Two hangers, one on each side, carry the tilt drive and camera below the pan drive of a remote camera head. Design the hanger; both are the same.

Zero is the centre of the pan drive's fixing pattern: four M5 threads on a 24 mm square, in a side face that extends 31 mm above and below. The tilt drive has the same pattern, normally 274 mm lower, and must be adjustable in height by at least 20 mm in all. A brace between the hangers is screwed on with two M4 screws, 24 mm apart, at 208 mm below zero. It reaches down to 239 mm below zero, over the tilt drive, whose case ends 30 mm above the centre of its pattern.

The 25 kg camera hangs 150 mm to the front of the hangers, in their own plane. The head sits at the tip of a crane arm, so mass is costly. Yearly need: 40.

The camera's offset bends each hanger in its own plane: 25 × 9.81 × 0.150 / 2 = 18.4 N m. A flat bar on edge to that load is light and stiff, so I use 40 × 6 mm in 6061-T6, 345 mm long.

Seven 26 mm holes run down the middle, where the metal does least. The section modulus there is still 1,160 mm³. The pairs of screw holes are slightly weaker, at 1,120 mm³, which gives 16 MPa. The large holes save about 60 g a bar.

The upper end has four 5.5 mm holes for the pan drive. At the lower end two upright slots take the tilt drive's four screws and let it move 16 mm down. Upward they have room for 8 mm, but the drive's case meets the brace after 5 mm, so it moves 21 mm in all.

The brace's holes sit midway between two of the large holes, where there is most metal around them.

Everything lies in one flat outline, so the bar is laser-cut; the screw holes are drilled in a jig, so both bars match.

The part in CadQuery (millimetres):

```python
"""Frame bar. Hangs from the pan module at its origin; the tilt module slides in its slots."""

import cadquery as cq

CASE_TOP = 31
BAR_X, BAR_SCREWS, BAR_W, BAR_T, BAR_HOLE, BAR_PITCH, BAR_HOLES = 135, 24, 40, 6, 26, 32, 7
TILT_DROP = 409
BRIDGE_SCREWS = 6.5 * BAR_PITCH
CLEAR = {3: 3.4, 4: 4.5, 5: 5.5, 6: 6.6, 8: 9, 10: 11, 12: 13.5, 16: 17.5}


def corners(length, width):
    return [(i * length / 2, j * width / 2) for i in (-1, 1) for j in (-1, 1)]


low = BAR_X - TILT_DROP
result = (
    cq.Workplane("XY")
    .moveTo(0, (CASE_TOP + low - 40) / 2)
    .rect(BAR_W, CASE_TOP - low + 40)
    .extrude(BAR_T)
    .edges("|Z")
    .fillet(5)
    .pushPoints([(0, -k * BAR_PITCH) for k in range(1, BAR_HOLES + 1)])
    .circle(BAR_HOLE / 2)
    .cutBlind(BAR_T)
    .pushPoints(corners(BAR_SCREWS, BAR_SCREWS))
    .circle(CLEAR[5] / 2)
    .cutBlind(BAR_T)
    .pushPoints([(-BAR_SCREWS / 2, -BRIDGE_SCREWS), (BAR_SCREWS / 2, -BRIDGE_SCREWS)])
    .circle(CLEAR[4] / 2)
    .cutBlind(BAR_T)
    .pushPoints([(-BAR_SCREWS / 2, low - 4), (BAR_SCREWS / 2, low - 4)])
    .slot2D(BAR_SCREWS + 24 + CLEAR[5], CLEAR[5], 90)
    .cutBlind(BAR_T)
)
```
